Design one of the two uprights that form the mast of a crane-hung vacuum panel lifter; each also stores the vacuum of one circuit, at least 1.4 litres at -0.8 bar. The pair stands side by side between a foot plate and a cap plate 450 mm apart, the smaller being 137 × 96 mm, and end closures leave 424 mm of the length for air; two 18 mm weld-in sockets enter the outward side on its centre line, 77 and 225 mm above the foot plate. At the rated load each upright takes 2.7 kN of pull and 480 N·m of fore-and-aft bending at the foot, and twice that without set, outdoors, and 300 are needed a year.

One piece has to be beam and tank, so a closed section suits both jobs. I take 60 × 80 × 4 mm rectangular tube in S355, sawn to 450 mm. Two of them make 120 mm and fit on the cap with room for a weld.

The 80 mm side lies fore and aft, where the bending is. The section modulus is about 22,000 mm³, so 480 N·m gives 22 MPa and the pull adds 2.7 MPa. Twice that is far below yield.

Inside, 52 × 72 mm over 424 mm holds 1.6 litres. At -0.8 bar the widest wall bends at about 0.5 × 0.08 × (72/4)² = 13 MPa.

The two socket holes are 18.25 mm, drilled through the outward wall only. They lie on the middle of the 80 mm side, where fore-and-aft bending stresses the wall least.

The part in build123d (millimetres):

```python
"""Mast tube. z = 0 is the middle of its length, 225 mm above the foot plate; +X is the outward side."""

from build123d import *

BOSS_HOLE = 18.25
TUBE_W, TUBE_D, TUBE_WALL = 60, 80, 4
FOOT_T = 12
FOOT_Z = 461
CAP_Z = 923
TUBE_L = CAP_Z - FOOT_Z - FOOT_T
TUBE_Z = CAP_Z - TUBE_L / 2
SUCTION_Z = 698
FILTER_Z = 550
UP = (Align.CENTER, Align.CENTER, Align.MIN)
CUT = Mode.SUBTRACT


def hollow_section(plane, width, height, wall):
    """A cold-formed hollow section to EN 10219."""
    with BuildSketch(plane) as section:
        RectangleRounded(width, height, 2 * wall)
        RectangleRounded(width - 2 * wall, height - 2 * wall, wall, mode=CUT)
    return section.sketch


with BuildPart() as tube:
    extrude(hollow_section(Plane.XY, TUBE_W, TUBE_D, TUBE_WALL), TUBE_L / 2, both=True)
    with Locations(Plane.YZ), Locations((0, SUCTION_Z - TUBE_Z), (0, FILTER_Z - TUBE_Z)):
        Cylinder(BOSS_HOLE / 2, TUBE_W, align=UP, mode=CUT)

result = tube.part
```
